Across the top front edge of a mulcher's cutting head, a bar ties together two side plates that stand 1,080 mm apart. It is the head's bumper: 4 kN may push it straight back anywhere along its length. It lies on a 53 mm wide strip of the hood that slopes 14° down to the rear. A lifting eye with a foot 30 mm long, front to back, stands on its middle for hoisting the 210 kg head, with 4.1 kN allowed for jerks. Just left of the eye, a 10 mm thick lug for the lift frame's centre strut hooks over its top. A sheet cover over the motor is fixed to its front face with M6 screws at 245, 385 and 515 mm left of the middle, and comes off for service. It works outdoors among branches and stones, and 120 are built a year.

A closed tube suits a bar that is pushed from the front and pulled from above. I take 40 × 30 × 3 rectangular tube in S235 with the 40 mm side front to back, along the push. That also fits the hood's strip and leaves a flat of about 31 mm on top for the eye.

With both ends welded, and the side plates taken as rigid, the worst push is a third of the way along: 4/27 × 4 kN × 1.08 m = 0.64 kN m. Because the bar is tilted, the load bends it both ways, and the corner sees about 210 MPa against 235. That is narrow, but the hood under the bar adds strength that I have not counted.

The bar is sawn to 1,080 mm, so it needs no tooling. Three countersunk holes at mid-height of the front face take M6 rivet nuts. A 3 mm wall is too thin for threads that are used at every service, and nobody can reach inside to hold a nut.

The part in build123d (millimetres):

```python
"""Front bar."""

from build123d import *

RIVET_NUT = (9, 11, 14)  # M6, countersunk: body, head and length
RIVET_SEAT = {"radius": RIVET_NUT[0] / 2, "counter_sink_radius": RIVET_NUT[1] / 2, "depth": 6, "counter_sink_angle": 90}
HEAD_X = 540
BAR_W = 40
BAR_H = 30
BAR_WALL = 3
COVER_SCREW_X = (245, 385, 515)


def facing(point, angle, x=0):
    """A place in the side view whose Z points along angle and whose X lies across the machine."""
    return Location((x, *point), (angle - 90, 0, 0))


def box_tube(width, height, wall):
    radius = 1.5 * wall
    with BuildSketch(Plane.YZ) as section:
        RectangleRounded(width, height, radius)
        RectangleRounded(width - 2 * wall, height - 2 * wall, radius - wall, mode=Mode.SUBTRACT)
    return section.sketch


with BuildPart() as bar:
    extrude(box_tube(BAR_W, BAR_H, BAR_WALL), HEAD_X, both=True)
    with Locations(*[facing((-BAR_W / 2, 0), 180, x) for x in COVER_SCREW_X]):
        CounterSinkHole(**RIVET_SEAT)

result = bar.part
```
